This is the gearbox body of an electric push rod for beds, 50,000 a year, proof against spray and 1 mm wires. From its rear face, z runs forward on the screw's axis, y up and x toward the motor: a 32 × 15.9 mm bearing starts at z = 44, needs 0.3 mm end float and pulls forward with 4000 N; a 40 mm gear turns at z = 37; and a 10 mm worm lies along x at y = −23, z = 37, its tip in an 8 mm bush from x = −29 to −21. The motor's 58 mm spigot shares the worm's axis and ends at x = 35, with M4 screws 25.5 mm either side along z. A keyhole tube (radius 19 mm, foot 18 mm wide and 30 mm deep) enters at z = 71, where the travelling nut may also strike, and brings 6.6 N m of torque. The rear cover's ST3.5 screws, at x = ±17.9, y = 17.9 and −33.9, reach 26.7 mm in. The cable's strain relief, its neck 7 mm wide, enters the motor seat from the front at x = 29.5, y = −32; four 1.8 mm wires run from the seat into the tube's foot; and an M3 screw at y = −21.5, z = 89 holds that foot from the motor's side.

One body has to line up screw, worm, motor and tube, so I mould it in PA6-GF30, with slides for the motor seat and the bush's boss. The box walls are 2.5 mm with 0.6° draft.

A drafted bore would touch the bearing at one end only, so the seat is moulded undersize and bored to 32 mm, 16.2 mm deep for the float. Its shoulder, 28 to 32 mm across, takes the pull at 4000 / 188 mm² = 21 MPa.

Four ribs centre the motor's spigot in line with the bush. The collar grips the tube over 36.5 mm. Its keyhole shape takes the torque, and three crush ribs, 0.04 mm tight, stop the tube from rocking in the drafted socket. A 4 mm front wall stops the nut. The pilot holes are 28.5 mm deep, so the cover's screws don't bottom.

CAD program (CadQuery, mm):

```python
"""Housing."""

from math import asin, copysign, cos, degrees, pi, radians, sqrt, tan
import cadquery as cq

DRAFT = 0.6
WALL = 2.5
MODULE = 1.25
TEETH = 30
WORM_PITCH_D = 8
HELIX = degrees(asin(MODULE / WORM_PITCH_D))
WORM_LEAD = pi * MODULE / cos(radians(HELIX))
WHEEL_PITCH_D = TEETH * WORM_LEAD / pi
CENTRES = (WHEEL_PITCH_D + WORM_PITCH_D) / 2
BUSH_D = 8
BUSH_L = 8
BUSH_AT = -29
BUSH_SEAT_D = 7.9
HUB_L = 14
BOX_L, BOX_HALF, BOX_BELOW = 71, 23.5, 39.5
NEAR_CHAMFER, FAR_CHAMFER, LOW_CHAMFER = 6.5, 2.5, 4
COLLAR_END, COLLAR_R, COLLAR_HALF, COLLAR_BELOW = 107.5, 22.3, 12.2, 38.3
SLOT_X, SLOT_W, SLOT_DEPTH, SLOT_START = -18.5, 3, 2.2, 12
DIMPLE_D, DIMPLE_DEPTH, DIMPLE_Y, DIMPLES_AT = 5.5, 1.5, -32.5, (87, 101.5)
COLLAR_SCREW_D, COLLAR_SCREW_AT, COLLAR_SCREW_Y, COLLAR_SCREW_SEAT = 3, 89, -21.5, 11.9
SOCKET_PLAY, SOCKET_RIB = 0.15, 1.2
WORM_AT = 37
RING_R, RING_END = 32, 37.2
RING_BORE = 58.2  # the motor's spigot centres on ribs in it, in line with the worm's bush
PLATE_SCREWS = [(x, y) for y in (17.9, -33.9) for x in (17.9, -17.9)]
BOSS_R, PILOT_D, PILOT_L, ROOM_R = 3.5, 3.2, 28.5, 22.4
CORINGS, CORING_FLOOR, CORING_H, CORING_SPAN = ((1, -33.7), (-1, -33.7), (-1, 17.8)), 16.4, 3.4, (30.5, 65.4)  # side and height
WORM_HOLE_D, WIRE_HOLE_D, WIRE_HOLE_AT, WIRE_WINDOW = 11.5, 8, (-14, 0), (12, 12)
SUMP_W, SUMP_H = 17, 7
INSERT_D = 5
INSERT_L = 8
PORT_AT = (-RING_R, -9, 29.5)
PORT_W = 7
FRONT_D = 32
FRONT_W = 15.9
HUB_AT = WORM_AT - HUB_L / 2
FRONT_AT = HUB_AT + HUB_L
SHOULDER_AT = FRONT_AT + FRONT_W
END_FLOAT, STOP_WALL = 0.3, 4  # the rear plate seats on the housing and leaves the bearings unclamped
SEAT_END = SHOULDER_AT + END_FLOAT
SCREW_D = 12
TUBE_R = 19
CHANNEL_HALF = 9
CHANNEL_BELOW = 30
PORT_R = 16
PORT_ANGLES = (90, 210, 330)
GASKET_GAP = 0.8
BOLT_R = 25.5
MOTOR_AT = RING_END + GASKET_GAP
SPIGOT_D = 58
MOTOR_FACE = MOTOR_AT - 3
BOARD_Y = -26.2


def slope(length, angle=DRAFT):
    return length * tan(radians(angle))


def motor_plane(out):
    """The plane square to the motor's axis, in the housing's coordinates."""
    return cq.Plane(origin=(out, -CENTRES, WORM_AT), xDir=(0, 0, -1), normal=(1, 0, 0))


def on_motor_axis(body):
    """A body drawn about z, moved to the motor's axis."""
    return cq.Workplane(obj=body.val().moved(cq.Location(motor_plane(0))))


def flared(centre, width, height, length):
    """A rectangular block that widens upwards with the draft."""
    grow = 2 * slope(length)
    return (
        cq.Workplane("XY", origin=centre)
        .rect(width, height)
        .workplane(offset=length)
        .rect(width + grow, height + grow)
        .loft(ruled=True)
    )


def box_outline(grow=0):
    half, below = BOX_HALF + grow, BOX_BELOW + grow
    near, far, low = (c + grow * (2 - sqrt(2)) for c in (NEAR_CHAMFER, FAR_CHAMFER, LOW_CHAMFER))
    points = [
        (-half + low, -below),
        (half - low, -below),
        (half, -below + low),
        (half, half - near),
        (half - near, half),
        (-half + far, half),
        (-half, half - far),
        (-half, -below + low),
    ]
    return cq.Sketch().polygon([*points, points[0]]).vertices().fillet(1).reset()


def corner_blocks(radius):
    """A block round each of the plate's screws, reaching out past the box's corner."""
    places = [(x + copysign(10 - radius, x), y + copysign(10 - radius, y)) for x, y in PLATE_SCREWS]
    return cq.Sketch().push(places).rect(20, 20).reset().vertices().fillet(radius).reset()


def keyhole(z, radius, half, below, corner=1):
    """A round with a straight-sided foot, its corners rounded, drawn at height z."""
    neck = -sqrt((radius + corner) ** 2 - (half + corner) ** 2)
    share = radius / (radius + corner)
    x, y = (half + corner) * share, neck * share
    return (
        cq.Workplane("XY", origin=(0, 0, z))
        .moveTo(-half + corner, -below)
        .lineTo(half - corner, -below)
        .tangentArcPoint((half, -below + corner), relative=False)
        .lineTo(half, neck)
        .tangentArcPoint((x, y), relative=False)
        .threePointArc((0, radius), (-x, y))
        .tangentArcPoint((-half, neck), relative=False)
        .lineTo(-half, -below + corner)
        .tangentArcPoint((-half + corner, -below), relative=False)
        .close()
    )


def tube_outline(grow=0):
    return keyhole(BOX_L, TUBE_R + grow, CHANNEL_HALF + grow, CHANNEL_BELOW + grow)


def turned(points):
    """A solid of revolution about z from (diameter, z) corners."""
    return cq.Workplane("XZ").polyline([(d / 2, z) for d, z in points]).close().revolve(360, (0, 0), (0, 1))


def ring_back():
    """All that lies on the motor's side of the drafted back of the motor seat."""
    return (
        cq.Workplane("XY")
        .box(100, 300, 400, centered=(False, True, True))
        .rotate((0, 0, 0), (0, 1, 0), DRAFT)
        .translate((BOX_HALF - WALL - slope(BOX_L), 0, 0))
    )


def motor_seat():
    """The ring that carries the motor, on the motor's axis."""
    port_x, port_y, port_z = PORT_AT
    inside = BOX_HALF - 2 * WALL
    length, depth = RING_END - inside, RING_END - BOX_HALF
    bolts = [(BOLT_R, 0), (-BOLT_R, 0)]

    # The seat's round, squared off where the cable enters
    seat = cq.Workplane("XY", origin=(0, 0, inside)).circle(RING_R).extrude(length, taper=DRAFT)
    square_x, square_y = -port_x - 0.3 + slope(length), (RING_R + slope(length)) / 2
    seat = seat.union(
        cq.Workplane("XY", origin=(-square_x / 2, -square_y / 2, inside))
        .rect(square_x, square_y)
        .extrude(length, taper=DRAFT)
    )
    seat = seat.cut(cq.Solid.makeCone(RING_BORE / 2, RING_BORE / 2 + slope(depth), depth, cq.Vector(0, 0, BOX_HALF)))

    # ribs that centre the motor's spigot and set its gasket's squeeze
    seat = seat.union(
        cq.Workplane("XY", origin=(0, 0, BOX_HALF))
        .polarArray(SPIGOT_D / 2 - 0.5, 45, 360, 4)
        .rect(3 + 2 * slope(depth), SOCKET_RIB + 2 * slope(depth))
        .extrude(depth, taper=DRAFT)
    )
    seat = seat.cut(cq.Workplane("XY", origin=(0, 0, MOTOR_FACE)).circle(SPIGOT_D / 2 - 0.03).extrude(RING_END))
    seat = seat.cut(flared((port_x, port_y, port_z - PORT_W / 2), 12, PORT_W, 20))

    for x, y in bolts:
        seat = seat.union(cq.Solid.makeCone(4.7, 4.5, MOTOR_FACE - BOX_HALF + 1, cq.Vector(x, y, BOX_HALF - 1)))
    seat = seat.cut(
        cq.Workplane("XY", origin=(0, 0, MOTOR_FACE - INSERT_L - 1))
        .pushPoints(bolts)
        .circle(INSERT_D / 2)
        .extrude(INSERT_L + 1)
    )
    for x, y in bolts:
        seat = seat.cut(cq.Solid.makeCone(2.1, 2.2, MOTOR_FACE - BOX_HALF, cq.Vector(x, y, BOX_HALF - 0.5)))
    return seat


def housing_moulding():
    floor, collar_l = BOX_L - WALL, COLLAR_END - BOX_L
    room = box_outline(-WALL).face(corner_blocks(BOSS_R).circle(ROOM_R, mode="s"), mode="s")
    seat = on_motor_axis(motor_seat()).intersect(ring_back())

    housing = cq.Workplane("XY").placeSketch(box_outline()).extrude(BOX_L, taper=DRAFT)
    housing = housing.union(seat)
    housing = housing.union(keyhole(BOX_L, COLLAR_R, COLLAR_HALF, COLLAR_BELOW).extrude(collar_l, taper=DRAFT))
    housing = housing.union(  # boss for the worm's bush
        cq.Solid.makeCone(
            BUSH_D / 2 + WALL, BUSH_D / 2 + WALL + 0.2, 10, cq.Vector(BUSH_AT - WALL, -CENTRES, WORM_AT), cq.Vector(1, 0, 0)
        )
    )

    # Gear room with its screw bosses, the ribbed bearing seat and the wall that stops the nut
    housing = housing.cut(cq.Workplane("XY").placeSketch(room).extrude(floor, taper=DRAFT))
    front_l, reach = floor - FRONT_AT, BOX_HALF - WALL
    front = (
        cq.Workplane(obj=cq.Solid.makeCone(
            FRONT_D / 2 + WALL, FRONT_D / 2 + WALL + slope(front_l), front_l, cq.Vector(0, 0, FRONT_AT)
        ))
        .union(flared((0, 0, FRONT_AT), 2 * reach, 1.8, front_l))
        .union(flared((0, reach / 2, FRONT_AT), 1.8, reach, front_l))
    )
    housing = housing.union(front)
    housing = housing.cut(
        turned([(0, FRONT_AT), (FRONT_D - 0.4, FRONT_AT), (FRONT_D - 0.8, SEAT_END), (FRONT_D - 4, SEAT_END), (FRONT_D - 4.2, BOX_L - STOP_WALL),
                (SCREW_D + 1.6, BOX_L - STOP_WALL), (SCREW_D + 1.5, BOX_L), (0, BOX_L)])
    )
    for x, y in PLATE_SCREWS:
        housing = housing.cut(cq.Solid.makeCone(PILOT_D / 2, PILOT_D / 2 - slope(PILOT_L), PILOT_L, cq.Vector(x, y, 0)))

    # Socket for the tube, and the way for the wires under it
    housing = housing.cut(socket()).cut(sump()).cut(passages())
    for side, y in CORINGS:  # pockets that thin the corner blocks
        plane = cq.Plane(origin=(side * CORING_FLOOR, y, sum(CORING_SPAN) / 2), xDir=(0, 0, 1), normal=(side, 0, 0))
        housing = housing.cut(
            cq.Workplane(plane)
            .slot2D(CORING_SPAN[1] - CORING_SPAN[0], CORING_H)
            .extrude(RING_END - CORING_FLOOR, taper=-DRAFT)
        )

    # Slot along the far upper edge
    slot_l = BOX_L - SLOT_START
    housing = housing.cut(
        flared((SLOT_X, BOX_HALF, SLOT_START), SLOT_W - 2 * slope(slot_l), 2 * SLOT_DEPTH - 2 * slope(slot_l), slot_l)
    )

    # Recesses in the collar's foot, and the seat of the collar screw
    for side in (1, -1):
        for at in DIMPLES_AT:
            housing = housing.cut(
                cq.Solid.makeCone(
                    DIMPLE_D / 2 - 0.3, DIMPLE_D / 2 + 0.2, 2,
                    cq.Vector(side * (COLLAR_HALF - DIMPLE_DEPTH), DIMPLE_Y, at), cq.Vector(side, 0, 0),
                )
            )
    screw_seat = cq.Vector(COLLAR_SCREW_SEAT, COLLAR_SCREW_Y, COLLAR_SCREW_AT)
    housing = housing.cut(cq.Solid.makeCone(3.1, 3.3, 6, screw_seat, cq.Vector(1, 0, 0)))
    housing = housing.cut(cq.Solid.makeCylinder(COLLAR_SCREW_D / 2 + 0.2, 4, screw_seat, cq.Vector(-1, 0, 0)))
    return housing


def socket():
    """The collar's drafted bore, less three straight crush ribs that keep the tube from rocking."""
    depth = COLLAR_END - BOX_L
    ribs = (
        cq.Workplane("XY", origin=(0, 0, BOX_L))
        .polarArray(PORT_R, PORT_ANGLES[0], 360, len(PORT_ANGLES))
        .rect(TUBE_R, SOCKET_RIB)
        .extrude(depth, taper=DRAFT)
    )
    bore = tube_outline(SOCKET_PLAY).extrude(depth, taper=-DRAFT)
    return bore.cut(ribs).union(tube_outline(-0.04).extrude(depth))


def sump():
    """The hollow of the collar's foot and its window into the gear room."""
    hollow = (
        cq.Workplane("XY", origin=(0, WALL - COLLAR_BELOW + SUMP_H / 2, BOX_L - WALL))
        .rect(SUMP_W, SUMP_H)
        .extrude(COLLAR_END - BOX_L, taper=DRAFT)
    )
    window = cq.Workplane("XY", origin=(0, BOARD_Y, BOX_L - WALL)).rect(*WIRE_WINDOW).extrude(WALL, taper=DRAFT)
    return hollow.union(window)


def passages():
    """From the motor seat: the worm's way across to the seat of its bush, and a hole for the wires."""
    inside = BOX_HALF - 2 * WALL
    worm = turned([(0, BUSH_AT), (BUSH_SEAT_D, BUSH_AT), (BUSH_SEAT_D, BUSH_AT + BUSH_L), (BUSH_D + 0.4, BUSH_AT + BUSH_L + 1),
                   (WORM_HOLE_D, inside), (WORM_HOLE_D + 0.2, BOX_HALF + 1), (0, BOX_HALF + 1)])
    wires = cq.Solid.makeCone(WIRE_HOLE_D / 2, WIRE_HOLE_D / 2 + 0.1, 2 * WALL + 1, cq.Vector(*WIRE_HOLE_AT, inside))
    return on_motor_axis(worm.union(wires))


moulding = housing_moulding()
housing = moulding.cut(
    cq.Workplane("XY", origin=(0, 0, FRONT_AT)).circle(FRONT_D / 2).extrude(SEAT_END - FRONT_AT)
)

result = housing
```
